The swinging frame of a manipulator arm grips an upright elbow pin above and below a bearing hub. This piece is the upper grip. Heights count from the top of the shim on which it rests. The pin is 39.98 mm in diameter up to a height of 41 mm, where a chamfer and a relief groove follow; its full thread begins 45 mm up and takes a ring nut of 50 mm outside diameter, which must clamp this piece down. A level frame tube, 60 mm wide and 40 mm high, arrives from one side with its centreline 21 mm up. The pin pushes sideways with up to 10.4 kN. After the frame is welded, the pin must still pass through this piece and a second grip about 190 mm below. Yearly need: 300.

The piece must be weldable, stand up to a clamping nut and keep its bore usable after welding. A plain ring turned from S355 does that.

Its height is 46 mm. That is just above the start of full thread at 45 mm, so the nut bears on the ring before it runs out of thread. It also leaves 1 mm below the 40 mm tube and 5 mm above it.

The outside is 60 mm, equal to the tube's width, so the tube's coped end can wrap about a third of the ring. This leaves a wall of almost 10 mm and a full seat for the 50 mm nut. The bore is 40.2 mm: the extra play takes up the pull of the welds when both grips are welded on one mandrel. The pin bears on the bore from the 0.5 mm chamfer at its foot up to 41 mm, so under 10.4 kN the bore sees 10,400 / (40 × 40.5) = 6.4 MPa.

CAD program (OpenSCAD, mm):

```openscad
// Upper boss.

$fn = 96;

elbow_bearing = [40, 68, 19, 14.5, 19];
upper_boss_d = 60;
upper_boss_l = 46;
boss_bore = elbow_bearing[0] + 0.2;  // both bosses are welded on one mandrel, and this play takes the welds' pull

// A round piece about z from its outer and inner profiles, each a list of [diameter, z] that runs upward.
module turned(outside, inside) {
    rotate_extrude()
        polygon([
            for (p = outside) [p[0] / 2, p[1]],
            for (i = [len(inside) - 1 : -1 : 0]) [inside[i][0] / 2, inside[i][1]]
        ]);
}

function barrel(d, length, edge = 0.5, start = 0) = [
    [d - 2 * edge, start],
    [d, start + edge],
    [d, start + length - edge],
    [d - 2 * edge, start + length]
];

function bore(d, length, edge = 0.5, start = 0) = [
    [d + 2 * edge, start],
    [d, start + edge],
    [d, start + length - edge],
    [d + 2 * edge, start + length]
];

turned(barrel(upper_boss_d, upper_boss_l, 1), bore(boss_bore, upper_boss_l));
```
